Background: a toy robot of up to 170 g drives on two wheels and a trailing ball, and this piece gives each wheel its grip. Datum: the wheel's middle plane on its axis.

- The floor is 21 mm below the axis.
- The rim is 34.6 across and 8.5 wide. A ridge round its middle is 0.7 high, 2 wide on top and 2.6 at the foot.
- The body's side wall is 5.5 inboard, and the wheel well's front wall 22 from the axis.
- Each wheel carries about 0.7 N and must push with 0.16 N on an 8 degree ramp, on smooth floors and table tops.
- It must stay on when a child pulls at it, without glue.
- It is fitted by hand.

40,000 are needed a year.

Pushing 0.16 N under a 0.7 N load needs a friction of about 0.23, which a soft rubbery surface gives and a bare hard rim may not on a polished table. The tyre is moulded in TPE, which is also elastic enough to be stripped off the core that forms its bore.

The bore is 33.9 mm, 2% under the rim, so the tyre grips by its own stretch. A groove round the bore takes the rim's ridge and stops the tyre from walking off sideways.

Outside it is 42 mm across and 9 mm wide, which leaves 1 mm to the body's wall. The tread is crowned by 0.3 mm. Sixty cross grooves are 0.45 mm deep and 0.8 mm wide in the middle of the tread, and a little deeper toward its edges. The gate is on a side wall, clear of the tread.

The part in FreeCAD (millimetres):

```python
"""Tyre."""

import math

import FreeCAD as App
import Part
from FreeCAD import Vector

TYRE_D, TYRE_W = 42, 9
TREAD_CROWN, TYRE_SHOULDER = 0.3, 1
TREAD_RIBS, GROOVE_DEPTH, GROOVE_W = 60, 0.45, 0.8
TYRE_STRETCH = 0.35  # the tyre's bore is 2% under the rim
RIM_D = 34.6
RIDGE_H, RIDGE_W = 0.7, 2  # keeps the tyre on the rim

AXIS = Vector(0, 0, 1)

outer, bore, half = TYRE_D / 2, RIM_D / 2 - TYRE_STRETCH, TYRE_W / 2
side = [
    Vector(bore + RIDGE_H, 0, RIDGE_W / 2),
    Vector(bore, 0, RIDGE_W / 2 + 0.6),
    Vector(bore - 0.05, 0, half - 0.8),
    Vector(RIM_D / 2 + 0.7, 0, half),
    Vector(outer - TREAD_CROWN, 0, half - 0.1),
]
flank, corner, edge = side[2:]

# The crown's arc, through both tread edges and the middle of the tread
crown_r = (TREAD_CROWN**2 + edge.z**2) / (2 * TREAD_CROWN)
crown_centre = Vector(outer - crown_r, 0, 0)

# Rounding between the flank and the side wall
rise = (corner - flank).normalize()
wall = (edge - corner).normalize()
inward = Vector(wall.z, 0, -wall.x)
setback = TYRE_SHOULDER * math.tan(rise.getAngle(wall) / 2)
inner_start = corner - rise * setback
inner_end = corner + wall * setback
inner_centre = inner_end + inward * TYRE_SHOULDER
inner_mid = inner_centre + (corner - inner_centre).normalize() * TYRE_SHOULDER

# Rounding between the side wall and the crown, tangent to the line and the arc
base = corner + inward * TYRE_SHOULDER - crown_centre
along = base.dot(wall)
reach = -along + math.sqrt(along**2 - base.dot(base) + (crown_r - TYRE_SHOULDER) ** 2)
outer_start = corner + wall * reach
outer_centre = outer_start + inward * TYRE_SHOULDER
radial = (outer_centre - crown_centre).normalize()
outer_end = crown_centre + radial * crown_r
outer_mid = outer_centre + (radial - inward).normalize() * TYRE_SHOULDER

upper = [
    Part.makeLine(side[0], side[1]),
    Part.makeLine(side[1], side[2]),
    Part.makeLine(side[2], inner_start),
    Part.Arc(inner_start, inner_mid, inner_end).toShape(),
    Part.makeLine(inner_end, outer_start),
    Part.Arc(outer_start, outer_mid, outer_end).toShape(),
]
lower = [e.mirror(Vector(0, 0, 0), AXIS) for e in upper]
crown = Part.Arc(outer_end, Vector(outer, 0, 0), Vector(outer_end.x, 0, -outer_end.z)).toShape()
ridge = Part.makeLine(Vector(side[0].x, 0, -side[0].z), side[0])
section = Part.Face(Part.Wire(upper + [crown] + lower[::-1] + [ridge]))
tyre = section.revolve(Vector(0, 0, 0), AXIS, 360)

profiles = []
for z, sink in ((-half - 0.2, 1.8 * TREAD_CROWN), (0, 0), (half + 0.2, 1.8 * TREAD_CROWN)):
    floor, flare = outer - GROOVE_DEPTH - sink, GROOVE_W - 0.3
    profiles.append(Part.makePolygon([
        Vector(floor, -0.15, z),
        Vector(floor + 3 * GROOVE_DEPTH, -0.15 - 1.5 * flare, z),
        Vector(floor + 3 * GROOVE_DEPTH, 0.15 + 1.5 * flare, z),
        Vector(floor, 0.15, z),
        Vector(floor, -0.15, z),
    ]))
groove = Part.makeLoft(profiles, True, True)
grooves = [
    groove.rotated(Vector(0, 0, 0), AXIS, (180 + 360 * i) / TREAD_RIBS)
    for i in range(TREAD_RIBS)
]

result = tyre.cut(grooves).removeSplitter()
Part.show(result)
```
